This is the long member of a robot's forearm, between the elbow bend and the wrist. Its two neighbours are aluminium, each with a shoulder 76 mm across and a spigot 68.9 across and 30 long. The shoulders face each other 447.5 mm apart. Each spigot takes a 6 mm pin through its wall, 15 from its shoulder, in a hole reamed together with this part's. The joint axes at both ends must come out parallel, and the connection may never creep round.

At the wrist end hang about 16 kg, payload included, with their centre 190 mm beyond the shoulder; in an emergency stop the elbow end sees up to 280 N m of bending. The arm measures weld seams, so stiffness counts for more than strength. Two pairs of wires run inside, and cable ties hold a conduit on the outside. The surroundings are dusty and sometimes wet. We make 800 arms a year.

A constant round section between two spigots is a length of drawn tube, so I saw it from 76 x 4 in 6061-T6 and paint it. The outside runs flush with both shoulders and gives the ties a smooth seat.

The sixteen kilograms, 190 mm beyond its end, bend it by 157 x 447.5² x (447.5/3 + 190/2) / (70 000 x 588 000) = 0.19 mm. The emergency stop gives about 20 MPa at the thinner ends, so stiffness has set the wall.

Drawn bores aren't round enough for a bond. Both ends are therefore bored to 69, 31 deep, which leaves 0.05 mm for adhesive all round the spigots and 1 mm beyond their tips. A 0.5 mm chamfer keeps the adhesive from being scraped off.

One 6 mm hole is reamed through the wall 15 from each end, both on the same line. That is done dry, through tube and spigot together, in a jig that holds the two joint axes parallel; reamed apart, the holes wouldn't meet closely enough for a pressed pin. Pins there set the two axes parallel while the bond cures, and lock it afterwards.

The model, in CadQuery:

```python
"""Forearm tube."""

import cadquery as cq

FOREARM = 600.5
LEAD_IN = 0.5

PORT = 49
BAND = 6
FOREARM_TUBE = (76, 4)
BOND_LENGTH = 30
TUBE_PIN = (6, 8)  # diameter, length; clocks and locks each bond, its end just below the tube's surface
WRIST_COLLAR = 10
ELBOW_NECK = 88
FOREARM_TUBE_LENGTH = FOREARM - PORT - BAND - WRIST_COLLAR - ELBOW_NECK


def tube_seat(size):
    """The ends of a tube are bored to this."""
    return size[0] - 2 * size[1] + 1


size = FOREARM_TUBE
length = FOREARM_TUBE_LENGTH

seat, depth = tube_seat(size), BOND_LENGTH + 1

tube = (
    cq.Workplane("XY")
    .circle(size[0] / 2)
    .circle(size[0] / 2 - size[1])
    .extrude(length)
    .faces("<Z").workplane(origin=(0, 0, 0)).hole(seat, depth)
    .faces(">Z").workplane(origin=(0, 0, 0)).hole(seat, depth)
    .faces("<Z or >Z").edges(cq.selectors.RadiusNthSelector(0)).chamfer(LEAD_IN)
)

pin_holes = (
    cq.Workplane("XZ", origin=(0, size[0] / 2, 0))
    .pushPoints([(0, BOND_LENGTH / 2), (0, length - BOND_LENGTH / 2)])
    .circle(TUBE_PIN[0] / 2)
    .extrude(TUBE_PIN[1])
)

result = tube.cut(pin_holes)
```
